This part is the housing of a guided air cylinder and bolts to the machine. Datum: rear face and piston axis.
- Piston seal for a 16 mm H8 bore; cover faces 6.5 and 62.5 mm from the rear. Covers, with rims 3.5 (rear) and 6.5 mm long, fit 18 mm seats behind DIN 472 18 x 1 rings, whose inner faces are at 2.5 and 70.5.
- Two 10 mm guide rods, 23 mm each side, in 10 x 13 x 30 bushes at the front.
- M5 air ports on top and one side, feeding both ends.
- Grooves for 4 mm switches; slots for M4 hexagon bolts, 38 apart, underneath.
- Mounting on 44 x 24, rows 24 and 68 mm from the rear: M4 from above, M5 from below. Rear: M5 on 56 x 22. Underside and rear: two 3 mm dowels, 24 apart; the underside pair 46 mm from the rear, the rear pair level with the piston axis.
- 1.5 MPa proof pressure; 855 N on either ring.
- Room 75 x 35 mm across. 20,000 a year.

The switch grooves and T-slots run lengthwise, so I extrude the section, 64 x 30 mm, in 6063-T6 and saw it to 73 mm. At 20,000 a year the die is justified, and lightening grooves come with it.

The cylinder is honed to 16.04 mm, and hard anodising closes it to 16 H8. The dowel holes and bush seats are drawn at their finished 3 and 13 mm, and a 0.025 mm coat would close them by about 0.025 mm, below H7. So soft plugs go into the dowel holes, and into both ends of each guide bore, before the body is etched and anodised. The guide bores stay bare behind the seats too, which does no harm, as the rods run only in the bushes. Each cover seat is 18 mm with a step behind it. The ring groove shoulder has 29 mm² of bearing, so 855 N gives about 30 MPa. Near the front air drilling the bore opens to 17 mm, so the piston seal isn't dragged over the hole's edge at assembly.

Bush seats are 13 mm and 31 deep, which sinks each bush 1 mm. The top ports stand 19 mm off centre, clear of switches and screws. A 2.1 mm drilling at 35° runs from each into the bore, and pressed balls close the mouths. The rear side port sits 18.5 mm from the rear face to miss a mounting thread.

CAD program (CadQuery, mm):

```python
"""Body."""

import math
import cadquery as cq

BORE = 16
STROKE = 40
BODY_L, BODY_W, BODY_H = 33 + STROKE, 64, 30
TOP, SIDE = BODY_H / 2, BODY_W / 2
GUIDE_Y = 23
EDGE = 0.3  # broken edges and hole mouths
LEAD = 30  # lead-in for seals, degrees from the axis
M4, M5 = 4, 5
TAP_DRILL = {M4: 3.3, M5: 4.2}
DRILL_POINT = 140
CORNER_R, LIP_R = 0.8, 0.4
FIELD_Y, FIELD_DROP, FIELD_RAMP = 13.6, 0.7, 1.2  # sunk field round the switch grooves
UNDER_FIELD_Y = 7.5  # the same in the underside
SWITCH_Y, SWITCH_Z, SWITCH_D, SWITCH_NECK = 4.5, 11.9, 4.3, 3.2  # round grooves for 4 mm position switches
NARROW_GROOVE = (9.3, 14.6, 4, (18, 18), 1)  # lightening grooves: from y, to y, depth, lean of each wall, root radius
WIDE_GROOVE = (-26.4, -17.2, 5, (45, 22), 1.5)  # its outer wall leaves 1.4 round a rear mounting thread
VEE_FROM, VEE_TO, VEE_DEPTH = 25.2, 29.5, 0.8  # it leaves 1.1 over a rear mounting thread
POST_H, BULGE_R = 7.2, 9.5  # corner posts, and the wall round each guide bore
SLOT_Y, SLOT_NECK, SLOT_LIP, SLOT_W, SLOT_H = 19, 4.4, 2.5, 7.4, 3.7  # T-slots for M4 hexagon bolts
CORE_BORE, CORE_GUIDE = 15, 11  # the voids as extruded
HONED_D = BORE + 0.04  # H8 once it is anodised
SEAT_D = 18  # both covers
RELIEF_D, RELIEF_DEPTH = 17, 13  # the front air drilling opens here, so the piston seal passes it unsqueezed on its way in
RING_EDGE, RING_GROOVE_D, RING_GROOVE_W, RING_T = 1.5, 19, 1.1, 1  # DIN 472 18 x 1
RING_GROOVE_LEAD = 0.25  # wider than a free gasket
COVER_RIM, COLLAR_RIM = 3.5, 6.5
COVER_PLAY = 0.15  # lets the ring spring home at the worst tolerances
REAR_SEAT, FRONT_SEAT = (RING_EDGE + RING_T + rim + COVER_PLAY for rim in (COVER_RIM, COLLAR_RIM))
GUIDE_BORE = 12
BUSH_D = 13  # H7; each guide bore is plugged at both ends for anodising
BUSH_L = 30
BUSH_SUNK = 1
MOUNT_Y, MOUNT_FRONT, MOUNT_PITCH = 12, 5, 44
MOUNT_X = (BODY_L - MOUNT_FRONT - MOUNT_PITCH, BODY_L - MOUNT_FRONT)
MOUNT_D, MOUNT_CBORE, MOUNT_CBORE_DEPTH = 4.3, 8, 4.5  # for ISO 4762 M4 from above
MOUNT_EDGE = 0.2  # chamfer on the counterbores' rims
MOUNT_THREAD = 10  # M5 from below
REAR_PATTERN, REAR_THREAD, REAR_DRILL = (56, 22), 12, 13.5  # M5
DOWEL_D, DOWEL_Y = 3, 12  # H7 for ISO 2338 pins; plugged for anodising
DOWEL_DRILL = 6.5
DOWEL_SLOT = 3.5
DOWEL_SLOT_DEPTH = 3
DOWEL_X = sum(MOUNT_X) / 2
PORT_X, PORT_Y = (8, BODY_L - 11.5), 19
PORT_THREAD, PORT_DRILL = 5.5, 7
SIDE_PORT_X, SIDE_PORT_Z = (18.5, PORT_X[1] - 2), 9.5  # the rear one clears a mounting thread, the front one a ball's seat
SIDE_THREAD, SIDE_DRILL = 6.5, 7.7
SIDE_PASSAGE_D, SIDE_PASSAGE_DEPTH = 3, SIDE - PORT_Y + 1
AIR_D, AIR_SLOPE, AIR_DEPTH = 2.1, 35, 22.5  # from the vee through the foot of a port into the bore
AIR_MOUTH = (VEE_FROM, TOP - 0.5)
AIR_WAY = (0, -math.cos(math.radians(AIR_SLOPE)), -math.sin(math.radians(AIR_SLOPE)))
LINK_DEPTH = SIDE_PORT_X[0]  # from the rear face through the rear top port to its side port
BALL_SEAT = 2.25
BALL_SEAT_L = 2.9
BUSH_SEAT = BUSH_SUNK + BUSH_L
FRONT, REAR, UP, DOWN, INWARD = (1, 0, 0), (-1, 0, 0), (0, 0, 1), (0, 0, -1), (0, -1, 0)
TAN_LEAD = math.tan(math.radians(LEAD))


def point_length(d):
    """Length of a drill's point."""
    return d / 2 / math.tan(math.radians(DRILL_POINT / 2))


def turned(outline):
    """The solid that an outline of (radius, z) sweeps about z."""
    return cq.Workplane("XZ").polyline(outline).close().revolve(360, (0, 0, 0), (0, 1, 0)).val()


def drilled(d, depth):
    """Outline of a drilled hole, z running into the metal."""
    return [(0, 0), (d / 2, 0), (d / 2, depth), (0, depth + point_length(d))]


def tapped(d, thread, depth):
    """Outline of a blind tapped hole with a countersunk mouth."""
    core = TAP_DRILL[d]
    return [(0, 0), (d / 2 + EDGE, 0), (d / 2, EDGE), (d / 2, thread), (core / 2, thread), (core / 2, depth), (0, depth + point_length(core))]


def bored(d, depth, mouth=EDGE):
    """Outline of a flat-bottomed bore with a chamfered mouth."""
    return [(0, 0), (d / 2 + mouth, 0), (d / 2, mouth), (d / 2, depth), (0, depth)]


def ball_way(depth):
    """Outline of an air drilling with the seat for the ball that shuts it; it starts clear of the metal."""
    return [(0, -BALL_SEAT_L), (BALL_SEAT / 2, -BALL_SEAT_L), (BALL_SEAT / 2, BALL_SEAT_L), (AIR_D / 2, BALL_SEAT_L), *drilled(AIR_D, depth)[2:]]


def facing(way, outline, *points):
    """Turned solids of an outline whose z runs that way from each point."""
    solid = turned(outline)
    return cq.Compound.makeCompound([solid.moved(cq.Location(cq.Plane(point, None, way))) for point in points])


def corners(pattern):
    return [(a * pattern[0] / 2, b * pattern[1] / 2) for a, b in ((-1, -1), (1, -1), (1, 1), (-1, 1))]


def is_at(vertex, places):
    """Whether a vertex of the section lies at one of the places."""
    return any(math.dist(vertex.toTuple()[:2], at) < 0.01 for at in places)


def make_profile():
    """The body's section as extruded: the sketch's x is the body's y, its y the body's z."""
    flat_z, post_z = math.sqrt(BULGE_R**2 - (SIDE - GUIDE_Y) ** 2), TOP - POST_H
    crevice_y = GUIDE_Y + math.sqrt(BULGE_R**2 - post_z**2)
    middle = (math.atan2(flat_z, SIDE - GUIDE_Y) + math.atan2(post_z, crevice_y - GUIDE_Y)) / 2
    bulge_y, bulge_z = GUIDE_Y + BULGE_R * math.cos(middle), BULGE_R * math.sin(middle)
    reliefs = [(-1, 1), (-1, -1), (1, -1)]  # the port side stays flat above the axis
    rounds = {CORNER_R: corners((BODY_W, BODY_H)) + [(a * crevice_y, b * post_z) for a, b in reliefs]}
    profile = cq.Sketch().rect(BODY_W, BODY_H)
    for a, b in reliefs:  # relief between a corner post and the bulge
        relief = (
            cq.Workplane()
            .moveTo(a * crevice_y, b * post_z)
            .lineTo(a * SIDE, b * post_z)
            .lineTo(a * SIDE, b * flat_z)
            .threePointArc((a * bulge_y, b * bulge_z), (a * crevice_y, b * post_z))
            .close()
        )
        profile.face(relief.val(), mode="s")
    for b, half in ((1, FIELD_Y), (-1, UNDER_FIELD_Y)):  # sunk fields with their switch grooves
        rim, floor_z = half + FIELD_RAMP, b * (TOP - FIELD_DROP)
        profile.polygon([(-rim, b * TOP), (-half, floor_z), (half, floor_z), (rim, b * TOP), (-rim, b * TOP)], mode="s")
        profile.push([(-SWITCH_Y, b * SWITCH_Z), (SWITCH_Y, b * SWITCH_Z)]).circle(SWITCH_D / 2, mode="s").reset()
        neck_z = b * (SWITCH_Z + TOP / 2)
        profile.push([(-SWITCH_Y, neck_z), (SWITCH_Y, neck_z)]).rect(SWITCH_NECK, TOP, mode="s").reset()
    for start, end, depth, leans, root in (WIDE_GROOVE, NARROW_GROOVE):
        first, second = (depth * math.tan(math.radians(lean)) for lean in leans)
        floor = [(start + first, TOP - depth), (end - second, TOP - depth)]
        profile.polygon([(start, TOP), *floor, (end, TOP), (start, TOP)], mode="s")
        rounds[root] = floor
    vee_root = (VEE_FROM + VEE_DEPTH * math.tan(math.radians(AIR_SLOPE)), TOP - VEE_DEPTH)
    profile.polygon([(VEE_FROM, TOP), vee_root, (VEE_TO, TOP), (VEE_FROM, TOP)], mode="s")
    profile.push([(-SLOT_Y, -TOP), (SLOT_Y, -TOP)]).rect(SLOT_NECK, 2 * SLOT_LIP, mode="s").reset()
    slot_z = -TOP + SLOT_LIP + SLOT_H / 2
    profile.push([(-SLOT_Y, slot_z), (SLOT_Y, slot_z)]).rect(SLOT_W, SLOT_H, mode="s").reset()
    profile.clean()
    rounds[LIP_R] = [v.toTuple()[:2] for v in profile.vertices().vals() if not any(is_at(v, places) for places in rounds.values())]
    profile.reset()
    for radius, places in rounds.items():  # a die leaves no sharp corner
        profile.vertices().filter(lambda v: is_at(v, places)).fillet(radius).reset()
    profile.circle(CORE_BORE / 2, mode="s")
    profile.push([(-GUIDE_Y, 0), (GUIDE_Y, 0)]).circle(CORE_GUIDE / 2, mode="s").reset()
    return profile


def cover_seat(depth):
    """Outline of a cover's seat: lead-in, ring groove with a second lead-in for the gasket, and step."""
    seat, groove, wall = SEAT_D / 2, RING_GROOVE_D / 2, RING_EDGE + RING_GROOVE_W
    return [(0, 0), (seat + EDGE, 0), (seat, EDGE / TAN_LEAD), (seat, RING_EDGE), (groove, RING_EDGE), (groove, wall), (seat + RING_GROOVE_LEAD, wall),
            (seat, wall + RING_GROOVE_LEAD / TAN_LEAD), (seat, depth), (0, depth)]


def bore_mouth(d, depth):
    """Outline of a mouth of that diameter and depth, and of the lead-in from it to the cylinder bore."""
    end = depth + (d - BORE) / 2 / TAN_LEAD
    return [(0, 0), (d / 2, 0), (d / 2, depth), (BORE / 2, end), (0, end)]


mounts = [(x, y) for x in MOUNT_X for y in (-MOUNT_Y, MOUNT_Y)]
dowel = [(0, 0), (DOWEL_D / 2 + EDGE, 0), (DOWEL_D / 2, EDGE), *drilled(DOWEL_D, DOWEL_DRILL)[2:]]
body = cq.Workplane("YZ").placeSketch(make_profile()).extrude(BODY_L)

# Cylinder bore with a cover seat at each end; the piston comes in from the front, through the relief
body = (
    body.cut(cq.Workplane("YZ").circle(HONED_D / 2).extrude(BODY_L))
    .cut(facing(FRONT, cover_seat(REAR_SEAT), (0, 0, 0)))
    .cut(facing(FRONT, bore_mouth(BORE + 2 * EDGE, REAR_SEAT), (0, 0, 0)))
    .cut(facing(REAR, cover_seat(FRONT_SEAT), (BODY_L, 0, 0)))
    .cut(facing(REAR, bore_mouth(RELIEF_D, RELIEF_DEPTH), (BODY_L, 0, 0)))
)

# Guide bores, each with a bush seat at the front
body = body.cut(facing(FRONT, bored(GUIDE_BORE, BODY_L), (0, -GUIDE_Y, 0), (0, GUIDE_Y, 0)))
body = body.cut(facing(REAR, bored(BUSH_D, BUSH_SEAT), (BODY_L, -GUIDE_Y, 0), (BODY_L, GUIDE_Y, 0)))

# Mounting holes: counterbored from above, tapped from below, and tapped in the rear face
body = (
    body.copyWorkplane(cq.Workplane("XY", origin=(0, 0, TOP)))
    .pushPoints(mounts)
    .cboreHole(MOUNT_D, MOUNT_CBORE, MOUNT_CBORE_DEPTH, BODY_H)
)
for level, half in ((TOP, SIDE), (TOP - FIELD_DROP, FIELD_Y - LIP_R)):  # the counterbores' rims are chamfered, on the top and in the sunk field
    rims = facing(DOWN, bored(MOUNT_CBORE, FIELD_DROP, MOUNT_EDGE), *[(x, y, level) for x, y in mounts])
    body = body.cut(cq.Workplane().box(2 * BODY_L, 2 * half, BODY_H).intersect(rims))
body = body.cut(facing(UP, bored(M5, MOUNT_THREAD), *[(x, y, -TOP) for x, y in mounts]))
body = body.cut(facing(FRONT, tapped(M5, REAR_THREAD, REAR_DRILL), *[(0, y, z) for y, z in corners(REAR_PATTERN)]))

# A dowel hole and a dowel slot in the underside and in the rear face
for x, z, way in ((DOWEL_X, -TOP, UP), (0, 0, FRONT)):
    slot = cq.Workplane(cq.Plane((x, -DOWEL_Y, z), (0, 1, 0), way)).slot2D(DOWEL_SLOT, DOWEL_D).extrude(DOWEL_SLOT_DEPTH)
    body = body.cut(facing(way, dowel, (x, -DOWEL_Y, z), (x, DOWEL_Y, z))).cut(slot)

# Top ports, and the slanted drillings that lead from them to the bore
body = body.cut(facing(DOWN, tapped(M5, PORT_THREAD, PORT_DRILL), *[(x, PORT_Y, TOP) for x in PORT_X]))
body = body.cut(facing(AIR_WAY, ball_way(AIR_DEPTH), *[(x, *AIR_MOUTH) for x in PORT_X]))

# Side ports, and their passages to the top ports
side_ports = [(x, SIDE, SIDE_PORT_Z) for x in SIDE_PORT_X]
body = body.cut(facing(INWARD, tapped(M5, SIDE_THREAD, SIDE_DRILL), *side_ports))
body = body.cut(facing(INWARD, drilled(SIDE_PASSAGE_D, SIDE_PASSAGE_DEPTH), *side_ports))
body = body.cut(facing(FRONT, ball_way(LINK_DEPTH), (0, PORT_Y, SIDE_PORT_Z)))

result = body
```
